A closing cam sits loosely on a hexagon shaft and must stay in line with its roller.

Requirements:
- The shaft is 19 mm across flats, 21.9 mm across corners. Its ends taper to 18.1 mm across over the last 3.5 mm.
- On one side of the gap to be filled is the cam's flat face. On the other, 27 mm away, is the end of a bearing sleeve 30 mm across with a 19 mm hexagon bore.
- The part turns with the shaft. It sees only light side force, as the cam's working load is radial.
- It is slipped into place before the shaft is pushed through, so the hexagon has to find its way in.
- Indoor air, occasional grease
- One per breaker, 1,000 a year

Only distance is needed, not torque, so a plain round sleeve does the job and no hexagon has to be broached. The 22.2 mm bore clears the shaft's corners by about 0.13 mm a side. That keeps the sleeve nearly central, yet lets the shaft slide through. The shaft's tapered end enters with 2 mm to spare all round, so the bore needs no lead-in of its own.

The length is 27 mm, the full gap between cam and bearing sleeve. An outside diameter of 28 mm leaves a 2.9 mm wall. It also stays within the 30 mm sleeve that it butts against, so its whole end face is supported.

With light side force, strength decides nothing. I turn it from free-cutting steel tube, chamfer the outer edges by 0.3 mm, and zinc-plate and passivate it against damp.

The part in build123d (millimetres):

```python
"""Cam spacer."""

from build123d import *

JOURNAL_L = 26
CAM_ENDS = (-201, -28)
CAM_X = -106
CAM_T = 10
CRANK_T = 15


def shape(*corners):
    """A closed outline through corners (x, y) or (x, y, radius)."""
    points = [tuple(c)[:2] for c in corners]
    area = sum(a[0] * b[1] - b[0] * a[1] for a, b in zip(points, points[1:] + points[:1]))
    with BuildSketch(mode=Mode.PRIVATE) as outline:
        Polygon(*(points if area > 0 else points[::-1]), align=None)
        for x, y, radius in [c for c in map(tuple, corners) if len(c) == 3 and c[2]]:
            fillet(outline.vertices().sort_by_distance((x, y, 0))[0], radius)
    return outline.sketch


def lathe(*corners, mode=Mode.ADD):
    """Revolves the half section (r, z) about z."""
    revolve(Plane.XZ * shape(*corners), Axis.Z, mode=mode)


def stepped(*steps, start=0, bore=0, edge=0.3, lead_in=0):
    """Turns steps of (diameter, length) up z, with a chamfer at both ends, and one of lead_in at both mouths of the bore."""
    corners, z = [], start
    for d, length in steps:
        corners += [(d / 2, z), (d / 2, z + length)]
        z += length
    first, last, r = corners[0][0], corners[-1][0], bore / 2
    inside = [(r + lead_in, z), (r, z - lead_in), (r, start + lead_in), (r + lead_in, start)] if lead_in else [(r, z), (r, start)]
    lathe((first - edge, start), (first, start + edge), *corners[1:-1], (last, z - edge), (last - edge, z), *inside)


CRANKS = (CAM_ENDS[0], CAM_ENDS[1] - CRANK_T)
bore = 22.2
outside = 28
length = CRANKS[1] - JOURNAL_L - CAM_X - CAM_T

with BuildPart() as sleeve:
    stepped((outside, length), bore=bore)

result = sleeve.part
```
